Four insulated busbars need a 1,025 mm overhead enclosure that is their protective earth (6 kA for 1 s). In mm, from its centreline and underside:
poles 9.5 wide, round-topped at 40.7, stand at -35, -15, 5 and 25 on fins 13 wide, 11.8 up. Tap-off hooks need side grooves 13 x 9.5 from 20 up; an earth blade at 44.5 works on faces 7.2 apart. Hanger nuts, 11.5 x 7 x 5, sit 116.5 apart. Earth pads 43 wide, on wings 64 wide and 4.1 thick, slide in on top, level at 51. Two M4 screws hold each from above, at ±27 and 37.5 from the housing's end; its two M6 earth nuts, at ±14 and 13.5 from that end, take screws up to 7.5 deep from its top. Covers 115 wide, centred on 3, catch behind edges 103 apart, 11 up. End-cap screws (4.8) sit at ±56.5, 24.5 up; two at -25 and 15 anchor the poles at mid-length. Each end enters a 140 x 51 joint by 34; a 4 x 4 rib on top, at -41, polarises it. Loads: 300 N at mid-span, 2.4 kN a pole on the ends. Expect drips; 20,000 a year.

Nearly every interface runs the full length, so one 6063-T6 extrusion can form them all, and its unbroken section is the earth path. Each pole gets its own channel, 10.3 wide for 0.4 of play a side, with grooves that carry its fins. Hollow webs with 2 mm walls part the channels; the outer walls are mostly 2.5.

The hanger slots are 12 x 6 inside behind 7.5 mouths, so a nut drops in and turns under 3 mm lips. Three ridges on each wall narrow the 8 mm earth slot to 7.2 and give the blade crests to wipe. Hooked rails hold the earth pads' wings, and their lips are milled to 43.1 at the ends for a close weld gap.

Milling also adds lead-ins at the near end, where the poles go in, and 3 mm drain slits, 46 from each end and so outside the joint. Weep holes empty the hanger slots into the side grooves.

CAD program (build123d, mm):

```python
"""Housing."""

from math import radians, tan
from build123d import *

HOUSING_LENGTH = 1025
WIDTH = 140
HEIGHT = 51
POLES = 4
PITCH = 20
FIRST_POLE_X = -35
POLE_XS = [FIRST_POLE_X + i * PITCH for i in range(POLES)]
WEB_XS = [x + PITCH / 2 for x in POLE_XS[:-1]]
SIDE_X = WIDTH / 2
END_Y = HOUSING_LENGTH / 2
ENDS = (-1, 1)  # near, far
BAR_PLAY = 0.3  # a side, of a conductor in its liner
LINER_PLAY = 0.4  # a side, of a liner in its channel
HEADROOM = 0.5  # over a conductor in its liner
BAR_WIDTH = 6.5
BAR_HEIGHT = 26
BAR_Z = 13
CROWN_Z = BAR_Z + BAR_HEIGHT - BAR_WIDTH / 2  # centre of the fold
LINER_WALL = 1.2
LINER_BORE = BAR_WIDTH + 2 * BAR_PLAY
LINER_WIDTH = LINER_BORE + 2 * LINER_WALL
GUIDE_FIN_SPAN = 13
GUIDE_FIN_Z = BAR_Z - LINER_WALL
LINER_CROWN_Z = CROWN_Z + HEADROOM - BAR_PLAY  # centre of the hood
ANCHOR_XS = WEB_XS[::2]
SCREW_PILOT = 3.8
ANCHOR_PILOT_DEPTH = 8
DECK_Z = 44.5
LOWER_BEVEL = 6
UPPER_BEVEL_Z = 38
GROOVE_X = 60.5  # side grooves for the hooks of a tap-off box
GROOVE_Z0, GROOVE_Z1 = 20, 33
HANGER_X0, HANGER_X1 = 54.5, 62  # mouth of the hanger slots
HANGER_LIP = 3
HANGER_UNDERCUT = 2.25  # flat and level under both lips, for an M6 hammer nut 11.5 x 7 x 5 that drops in and turns
LIP = 2
RAIL_X0, RAIL_X1 = 21, 34  # the lips have 0.5 of stock for the weld edges
RAIL_FOOT_X = 37.5
KEY_X0, KEY_X1 = -43, -39  # polarising rib, on the left only
KEY_HEIGHT = 4
KEY_BEVEL = 2
DRAIN_WIDTH = 3
DRAIN_Y = END_Y - 46
CORNER = 0.5
WALL = 2.5
WEB_WALL = 2
HANGER_Z = GROOVE_Z1 + WALL  # floor of the hanger slots
WEEP_D, WEEP_X = 4, 62  # hole in that floor
WEEP_TILT = 30  # degrees, so that the drill passes the mouth of the slot
WEEP_DEPTH = 5
CHANNEL_WIDTH = LINER_WIDTH + 2 * LINER_PLAY
CHANNEL_CROWN_Z = LINER_CROWN_Z + LINER_PLAY
FUNNEL, FUNNEL_LENGTH = 0.5, 3  # lead-in of each channel wall at the near end, where the poles go in
GUIDE_GROOVE_SPAN = GUIDE_FIN_SPAN + 1
GUIDE_GROOVE_HEIGHT = LINER_WALL + 2 * LINER_PLAY
WEB_Z = 9  # lower edge of the webs between the poles
WEB_ROOM_Z = 16
WEB_STEM = 2  # width of a web's hollow between the guide grooves
WEB_ROOM_TOP = 9  # width of a web's hollow under the deck
WEB_FLARE_Z0, WEB_FLARE_Z1 = 38, 41
EARTH_X = 44.5  # slot for the earth blade of a tap-off box
EARTH_WIDTH = 8
EARTH_Z = 35
RIDGE_ZS, RIDGE_RADIUS, RIDGE_HEIGHT = (12, 20, 28), 1, 0.4  # on both its walls; the blade wipes their crests bright
MOUTH_X = 3  # middle of the opening in the underside
MOUTH_WIDTH = 103  # between the lips that the covers catch behind
MOUTH_UNDERCUT = 3
CATCH_Z, CATCH_LAND = 11, 1.5  # top and land of those lips
LEG_ROOM_WIDTH, LEG_ROOM_Z = 95, 15.5  # between the two rooms for the covers' legs, and their roof
REBATE_WIDTH = 116.5
REBATE_DEPTH = 1.2
PRISE_X0, PRISE_X1, PRISE_DEPTH = -57, -53.5, 3.5  # groove over the covers' left edge, for a screwdriver
PORT_X, PORT_Z = 56.5, 24.5
PORT_BOSS = 8
PORT_GAP = 2
PAD_WIDTH = 43  # it fills the gap to the lips, and the beads along its edges are painted over
PAD_LENGTH = 26
WELD_GAP = 0.05  # a side, 0.2 at most; the pad's flanks and the lips beside them are milled square
PAD_SEAT_WIDTH, PAD_SEAT_LENGTH = PAD_WIDTH + 2 * WELD_GAP, PAD_LENGTH + 3
PAD_SEAT_CORNER, PAD_SEAT_LEAD_IN = 2, 0.5
WING_SPAN = 64
EARTH_HOLE_SPACING = 28
EARTH_HOLE_INSET = 13.5
EARTH_PLACES = [(side * EARTH_HOLE_SPACING / 2, end * (END_Y - EARTH_HOLE_INSET)) for end in ENDS for side in (-1, 1)]
TIP_ROOM_D, TIP_ROOM_DEPTH = 7, 1.5  # blind, in the deck under each nut: an earth screw may enter 5 to 7.5
STOP_X = 27
STOP_INSET = 37.5
STOP_HOLE = 4.5
STOP_PLACES = [(side * STOP_X, end * (END_Y - STOP_INSET)) for end in ENDS for side in (-1, 1)]
STANDING = (Align.CENTER, Align.MIN)


def arch(width, foot_z, crown_z=CROWN_Z):
    """A round-topped outline about crown_z, down to foot_z."""
    with BuildSketch() as outline:
        with BuildLine():
            Polyline((-width / 2, crown_z), (-width / 2, foot_z), (width / 2, foot_z), (width / 2, crown_z))
            ThreePointArc((width / 2, crown_z), (0, crown_z + width / 2), (-width / 2, crown_z))
        make_face()
    return outline.sketch


def outline_of(*corners):
    """A face through the corners, in either order round it."""
    turn = sum(a[0] * b[1] - b[0] * a[1] for a, b in zip(corners, corners[1:] + corners[:1]))
    with BuildSketch() as outline:
        Polygon(*(corners if turn > 0 else corners[::-1]), align=None)
    return outline.sketch


def span(x0, x1, z0, z1):
    """A rectangle between two corners."""
    return outline_of((x0, z0), (x1, z0), (x1, z1), (x0, z1))


def both_sides(*corners):
    """A face on the right and its mirror image on the left."""
    with BuildSketch() as pair:
        add(outline_of(*corners))
        add(outline_of(*[(-x, z) for x, z in corners]))
    return pair.sketch


def bevelled(top_z):
    """The eight-sided outline of the housing, up to its deck."""
    top_x = SIDE_X - (top_z - UPPER_BEVEL_Z)
    return both_sides((0, 0), (SIDE_X - LOWER_BEVEL, 0), (SIDE_X, LOWER_BEVEL), (SIDE_X, UPPER_BEVEL_Z), (top_x, top_z), (0, top_z))


def housing_rooms():
    """The hollows of the extrusion: one in each web, and the side chambers with their screw ports"""
    roof_z, floor_z, shelf_z = DECK_Z - WALL, WEB_Z + WALL, GROOVE_Z0 - WALL
    back_x, skin_x = GROOVE_X - WALL, SIDE_X - WALL
    hanger_x = HANGER_X0 - HANGER_UNDERCUT - WALL
    bevel = LOWER_BEVEL + WALL * tan(radians(45 / 2))
    beside, flare = CHANNEL_WIDTH / 2 + WEB_WALL, (PITCH - WEB_ROOM_TOP) / 2
    earth_x0, earth_x1 = EARTH_X - EARTH_WIDTH / 2 - WEB_WALL, EARTH_X + EARTH_WIDTH / 2 + WEB_WALL
    sill_x, sill_z = MOUTH_X - MOUTH_WIDTH / 2 - MOUTH_UNDERCUT - WEB_WALL, LEG_ROOM_Z + WEB_WALL
    prise_x, prise_z, rebate_z = PRISE_X0 - WEB_WALL, PRISE_DEPTH + WEB_WALL, REBATE_DEPTH + WEB_WALL

    def flank(pole_x, side, foot_z=WEB_ROOM_Z):
        """Up the wall of a pole's channel."""
        return [(pole_x + side * x, z) for x, z in ((beside, foot_z), (beside, WEB_FLARE_Z0), (flare, WEB_FLARE_Z1), (flare, roof_z))]

    def stem(pole_x, side):
        """Up past a guide groove."""
        return [(pole_x + side * (PITCH - WEB_STEM) / 2, z) for z in (floor_z, WEB_ROOM_Z)]

    with BuildSketch() as rooms:
        for x in POLE_XS[:-1]:
            add(outline_of(*stem(x, 1), *flank(x, 1), *flank(x + PITCH, -1)[::-1], *stem(x + PITCH, -1)[::-1]))
        # The last web's hollow reaches over the earth slot.
        add(outline_of(*stem(POLE_XS[-1], 1), *flank(POLE_XS[-1], 1), (hanger_x, roof_z), (hanger_x, EARTH_Z + WALL),
                       (earth_x0, EARTH_Z + WALL), (earth_x0, floor_z)))
        # The left chamber, and the right one, which the room for a cover's leg parts in two
        add(outline_of(*flank(POLE_XS[0], -1, sill_z), (-hanger_x, roof_z), (-hanger_x, GROOVE_Z1), (-back_x, GROOVE_Z1), (-back_x, shelf_z),
                       (-skin_x, shelf_z), (-skin_x, bevel), (bevel - SIDE_X, WALL), (prise_x, WALL), (prise_x, prise_z),
                       (sill_x, prise_z), (sill_x, sill_z)))
        add(span(earth_x1, back_x, sill_z, GROOVE_Z1))
        add(outline_of((GROOVE_X, shelf_z), (skin_x, shelf_z), (skin_x, bevel), (skin_x - bevel + rebate_z, rebate_z), (GROOVE_X, rebate_z)))
        # Screw ports, open toward the middle
        with Locations(Location((-PORT_X, PORT_Z), 0), Location((PORT_X, PORT_Z), 180)):
            Circle(PORT_BOSS / 2, mode=Mode.SUBTRACT)
            Circle(SCREW_PILOT / 2)
            Rectangle(PORT_BOSS / 2 + 1, PORT_GAP, align=(Align.MIN, Align.CENTER))
    return rooms.sketch


def housing_mouth():
    """The opening in the underside, about x = 0: a rebate for the covers, and on each side a slope up to a lip, with a room behind it"""
    lip_x, back_x, room_x = MOUTH_WIDTH / 2, MOUTH_WIDTH / 2 + MOUTH_UNDERCUT, LEG_ROOM_WIDTH / 2
    return both_sides((0, 0), (REBATE_WIDTH / 2, 0), (REBATE_WIDTH / 2, REBATE_DEPTH), (back_x, REBATE_DEPTH), (lip_x, CATCH_Z - CATCH_LAND),
                      (lip_x, CATCH_Z), (back_x, CATCH_Z + MOUTH_UNDERCUT), (back_x, LEG_ROOM_Z), (room_x, LEG_ROOM_Z), (room_x, WEB_Z), (0, WEB_Z))


def housing_section():
    """The section of the extrusion."""
    lip_z, key_z = DECK_Z - HANGER_LIP, DECK_Z + KEY_HEIGHT
    inner_x, outer_x = HANGER_X0 - HANGER_UNDERCUT, HANGER_X1 + HANGER_UNDERCUT
    ridge_x = EARTH_WIDTH / 2 - RIDGE_HEIGHT + RIDGE_RADIUS
    with BuildSketch() as section:
        add(bevelled(DECK_Z))
        # Hooked rails and the polarising rib
        add(both_sides((RAIL_X0, HEIGHT), (RAIL_X1, HEIGHT), (RAIL_FOOT_X, DECK_Z), (RAIL_FOOT_X - WALL, DECK_Z),
                       (WING_SPAN / 2 + CORNER, HEIGHT - LIP), (RAIL_X0, HEIGHT - LIP)))
        add(outline_of((KEY_X0, DECK_Z), (KEY_X1, DECK_Z), (KEY_X1, key_z), (KEY_X0 + KEY_BEVEL, key_z), (KEY_X0, key_z - KEY_BEVEL)))
        # Side grooves and hanger slots
        add(both_sides((GROOVE_X, GROOVE_Z0), (SIDE_X, GROOVE_Z0), (SIDE_X, GROOVE_Z1), (GROOVE_X, GROOVE_Z1)), mode=Mode.SUBTRACT)
        add(both_sides((HANGER_X0, DECK_Z), (HANGER_X1, DECK_Z), (HANGER_X1, lip_z), (outer_x, lip_z),
                       (outer_x, HANGER_Z), (inner_x, HANGER_Z), (inner_x, lip_z), (HANGER_X0, lip_z)), mode=Mode.SUBTRACT)
        # The opening for the covers, and the groove to prise them out from
        mouth = housing_mouth()
        with Locations((MOUTH_X, 0)):
            add(mouth, mode=Mode.SUBTRACT)
        add(span(PRISE_X0, PRISE_X1, 0, PRISE_DEPTH), mode=Mode.SUBTRACT)
        # A channel for each pole, grooved for the liner's guide fins, and the earth slot
        channel = arch(CHANNEL_WIDTH, WEB_Z, CHANNEL_CROWN_Z)
        with Locations(*[(x, 0) for x in POLE_XS]):
            add(channel, mode=Mode.SUBTRACT)
        with Locations(*[(x, GUIDE_FIN_Z) for x in POLE_XS]):
            Rectangle(GUIDE_GROOVE_SPAN, GUIDE_GROOVE_HEIGHT, align=STANDING, mode=Mode.SUBTRACT)
        with Locations((EARTH_X, 0)):
            Rectangle(EARTH_WIDTH, EARTH_Z, align=STANDING, mode=Mode.SUBTRACT)
        add(housing_rooms(), mode=Mode.SUBTRACT)
        fillet([v for v in section.vertices() if abs(v.Y - CHANNEL_CROWN_Z) > 0.01], CORNER)
        # Contact ridges in the earth slot
        with Locations(*[(EARTH_X + side * ridge_x, z) for side in (-1, 1) for z in RIDGE_ZS]):
            Circle(RIDGE_RADIUS)
    return section.sketch


def weep_planes():
    """Where each weep hole enters the floor of a hanger slot, and the way that its drill comes from"""
    return [Plane(Location((side * WEEP_X, end * DRAIN_Y, HANGER_Z), (0, -side * WEEP_TILT, 0))) for end in ENDS for side in (-1, 1)]


def pad_seat():
    """What is milled off the lips for an earth block's pad, from the end of the housing at y = 0 toward +Y"""
    half = PAD_SEAT_WIDTH / 2
    with BuildSketch() as seat:
        add(both_sides((0, 0), (half + PAD_SEAT_LEAD_IN, 0), (half, PAD_SEAT_LEAD_IN), (half, PAD_SEAT_LENGTH), (0, PAD_SEAT_LENGTH)))
        fillet(seat.vertices().group_by(Axis.Y)[-1], PAD_SEAT_CORNER)
    return seat.sketch


section, seat, wall_x = housing_section(), pad_seat(), CHANNEL_WIDTH / 2
funnel = both_sides((0, 0), (wall_x + FUNNEL, 0), (wall_x, FUNNEL_LENGTH), (0, FUNNEL_LENGTH))
with BuildPart() as housing:
    with BuildSketch(Plane.XZ.offset(-END_Y)):
        add(section)
    extrude(amount=HOUSING_LENGTH)
    # Drain slits across the rails and the rib, just outside each joint pack
    with BuildSketch(Plane.XY.offset(DECK_Z)):
        with GridLocations(0, 2 * DRAIN_Y, 1, 2):
            Rectangle(2 * HANGER_X0, DRAIN_WIDTH)
    extrude(amount=HEIGHT - DECK_Z, mode=Mode.SUBTRACT)
    # Weep holes let the drips on from the hanger slots into the side grooves
    with Locations(*weep_planes()):
        Cylinder(WEEP_D / 2, 2 * WEEP_DEPTH, mode=Mode.SUBTRACT)
    # Holes through the lips for the stop screws
    with Locations(*[(x, y, HEIGHT) for x, y in STOP_PLACES]):
        Hole(STOP_HOLE / 2, LIP + 1)
    # Weld edges for the earth blocks, and room for the tips of the earth screws
    with BuildSketch(Plane.XY.offset(HEIGHT)):
        with Locations(Location((0, -END_Y), 0), Location((0, END_Y), 180)):
            add(seat)
    extrude(amount=-LIP - 1, mode=Mode.SUBTRACT)
    with Locations(*[(x, y, DECK_Z) for x, y in EARTH_PLACES]):
        Hole(TIP_ROOM_D / 2, TIP_ROOM_DEPTH)
    # Lead-ins for the liners
    with BuildSketch():
        with Locations(*[(x, -END_Y) for x in POLE_XS]):
            add(funnel)
    extrude(amount=CHANNEL_CROWN_Z, mode=Mode.SUBTRACT)
    # Pilot holes for the liner screws
    with Locations(*[Plane((x, 0, WEB_Z), z_dir=(0, 0, -1)) for x in ANCHOR_XS]):
        Hole(SCREW_PILOT / 2, ANCHOR_PILOT_DEPTH)

result = housing.part
```
